- Catches small parts that tip off an elevator and leads them sideways on to a flat belt.
- Datum: the top edge of the belt's side plate, on its inner face, at the chute's middle.
- The plate is 4.8 mm thick. It has two M6 threads 11 mm below its edge, 80 mm either side of the middle, and is reached from the inside. The belt runs 33 mm below the edge.
- Parts arrive from 203 mm outside the plate to 57 mm inside it. Those inside fall straight on to the belt.
- The elevator's roller axis is 423 mm above the edge and 144 mm to one side of the middle. Its cleats sweep down to 353 mm above the edge.
- Parts: 14 to 18 mm, up to 150 g, friction on steel up to 0.6.
- 25 a year.

Friction of 0.6 needs more than 31°. I set the slide at 35°, good for 0.70; steeper would only throw the parts harder at the belt.

At that angle a 292 mm slide covers 292 × cos 35° = 239 mm outward, past the 203 mm where the last parts land. The cheeks are 120 mm high, because parts drop from well above and bounce. Their tops stay below the sweeping cleats.

It is one piece of 1.9 mm stainless, laser-cut and folded. Falling parts would chip paint and carry the flakes on to the belt.

- The foot is a short flange against the plate's inner face, with two 6.6 mm holes. The slide leans out over the plate's edge with 1 mm to spare, so no ledge faces the moving parts.
- The foot ends about 14 mm above the belt.
- The width over the cheeks is 230 mm, which spans both screws.

The part in FreeCAD (millimetres):

```python
"""Feed chute. Its foot lies on z = 0, the inner face of the belt's side plate, with z toward the belt; x points up, from 1 mm above the plate's top edge."""

import FreeCAD as App
import Part
from FreeCAD import Vector

SHEET = 1.9
CLEAR = {3: 3.4, 4: 4.5, 5: 5.5, 6: 6.6, 8: 9, 10: 11}
SLIDE_W, SLIDE_FALL, SLIDE_FOOT = 230, 35, 20  # parts slide up to a friction of 0.7


def bend(points, centre, axis, angle):
    """Turns an edge face of the sheet about the axis of the bend; the inner radius is SHEET."""
    return Part.Face(Part.makePolygon([*points, points[0]])).revolve(centre, axis, angle)


length = 292
low = 120

y, lean = SLIDE_W / 2 - 2 * SHEET, 90 - SLIDE_FALL
slide = App.Placement(Vector(0, 0, 0), App.Rotation(Vector(0, 1, 0), lean), Vector(0, 0, -SHEET))

foot = Part.makeBox(SLIDE_FOOT, 2 * y, SHEET, Vector(-SLIDE_FOOT, -y, 0))
foot_bend = bend(
    [Vector(0, -y, 0), Vector(0, y, 0), Vector(0, y, SHEET), Vector(0, -y, SHEET)],
    Vector(0, 0, -SHEET), Vector(0, 1, 0), lean)

# The slide, drawn flat and then tilted about the axis of the foot's bend
bed = Part.makeBox(length, 2 * y, SHEET, Vector(0, -y, 0))
side_bend = bend(
    [Vector(8, -y, 0), Vector(length, -y, 0), Vector(length, -y, SHEET), Vector(8, -y, SHEET)],
    Vector(0, -y, 2 * SHEET), Vector(-1, 0, 0), 90)
side = Part.makeBox(length - 8, SHEET, low - 2 * SHEET, Vector(8, -SLIDE_W / 2, 2 * SHEET))
tray = [bed]
for shape in (side_bend, side):
    tray += [shape, shape.mirror(Vector(0, 0, 0), Vector(0, 1, 0))]

part = foot.multiFuse([foot_bend] + [s.transformed(slide.toMatrix()) for s in tray]).removeSplitter()

for s in (-80, 80):
    part = part.cut(Part.makeCylinder(CLEAR[6] / 2, SHEET, Vector(-12, s, 0)))

result = part
Part.show(result)
```
